- Guides water through the axial pump of a pool robot, about 14 m³/h, upward.
- Datum: pump axis, and the tops of four posts on the cover below.
- Posts: 6.5 mm across at the top, on a 54 mm radius at 45° to the robot's length, each with a cored hole for a 2.9 mm tapping screw.
- Propeller: 76 mm across, 2,800 rpm; its blades lie between 9.6 and 16.3 mm up. It must never touch, yet leak little round its tips.
- The water comes in from all sides through the 20 mm high space under the datum.
- Above, a diffuser has a round mouth of 83.2 mm bore that begins 27 mm up and widens from 31 mm up. It can lie off centre by 0.3 mm.
- Pool water. 30,000 a year.

A short tube with a flange does it, moulded in ABS, which holds its size well enough for a running gap. The throat is 78.5 mm across at the bottom and 77.8 at the top; that taper is the mould's draft. At the blades it leaves 1.1 mm round the tips.

Water arrives sideways from under the flange and has to turn upward. At a sharp lip it would break away from the wall just ahead of the blades, so the lip is rounded to 6.5 mm. The core forms both bell mouth and throat, so no parting line crosses the flow.

The wall is 2.2 mm and the tube 31 mm high, so that its end stands 4 mm inside the diffuser with nearly 0.5 mm to spare all round. The diffuser may lie off by 0.3 mm, and the duct can shift by 0.2 mm on its screws, so at worst the two just touch; neither of them turns, so that does no harm. The flange is 2.5 mm thick, with four ears that reach out to the posts. A 4.2 mm fillet joins it to the tube.

CAD program (FreeCAD, mm):

```python
"""Duct. z runs up the pump axis; the tops of the posts, the brief's datum, lie at z = 166."""

import FreeCAD as App
import Part
from FreeCAD import Vector
from math import sin, tan

CLEAR = {2.2: 2.5, 2.9: 3.3, 3.5: 3.9, 4.2: 4.6}
IMPELLER_D = 76
DUCT_Z, DUCT_TOP, DUCT_PCR, DUCT_WALL = 166, 197, 54, 2.2


def corner_arc(before, corner, after, radius):
    """The start, middle and end of the arc that rounds a corner."""
    a, b = (before - corner).normalize(), (after - corner).normalize()
    half = a.getAngle(b) / 2
    reach = radius / tan(half)
    middle = corner + (a + b).normalize() * (radius / sin(half) - radius)
    return corner + a * reach, middle, corner + b * reach


THROAT_R = IMPELLER_D / 2 + 1

side = [Vector(x, 0, z) for x, z in (
    (THROAT_R - 0.1, DUCT_TOP), (THROAT_R + 0.25, DUCT_Z), (THROAT_R + 10, DUCT_Z), (THROAT_R + 10, DUCT_Z + 2.5), (THROAT_R + DUCT_WALL + 0.25, DUCT_Z + 2.5),
    (THROAT_R + DUCT_WALL - 0.1, DUCT_TOP - 1), (THROAT_R + DUCT_WALL - 0.9, DUCT_TOP))]
mouth = corner_arc(side[0], side[1], side[2], 6.5)  # bell mouth
root = corner_arc(side[3], side[4], side[5], 4.2)
profile = Part.Wire([
    Part.makePolygon([root[2], side[5], side[6], side[0], mouth[0]]),
    Part.Arc(*mouth).toShape(),
    Part.makePolygon([mouth[2], side[2], side[3], root[0]]),
    Part.Arc(*root).toShape(),
])
duct = Part.Face(profile).revolve(Vector(0, 0, 0), Vector(0, 0, 1), 360)

# one slot-shaped lug and its screw hole on +x, then turned to the four places
x1, x2, r = DUCT_PCR - 3, DUCT_PCR, 5
slot = Part.Wire([
    Part.LineSegment(Vector(x1, -r, DUCT_Z), Vector(x2, -r, DUCT_Z)).toShape(),
    Part.Arc(Vector(x2, -r, DUCT_Z), Vector(x2 + r, 0, DUCT_Z), Vector(x2, r, DUCT_Z)).toShape(),
    Part.LineSegment(Vector(x2, r, DUCT_Z), Vector(x1, r, DUCT_Z)).toShape(),
    Part.Arc(Vector(x1, r, DUCT_Z), Vector(x1 - r, 0, DUCT_Z), Vector(x1, -r, DUCT_Z)).toShape(),
])
lug = Part.Face(slot).extrude(Vector(0, 0, 2.5))
hole = Part.makeCylinder(CLEAR[2.9] / 2, 2.5, Vector(DUCT_PCR, 0, DUCT_Z))

angles = (45, 135, 225, 315)
lugs = [lug.rotated(Vector(0, 0, 0), Vector(0, 0, 1), a) for a in angles]
holes = [hole.rotated(Vector(0, 0, 0), Vector(0, 0, 1), a) for a in angles]
duct = duct.multiFuse(lugs).removeSplitter()
duct = duct.cut(holes)

result = duct
Part.show(result)
```
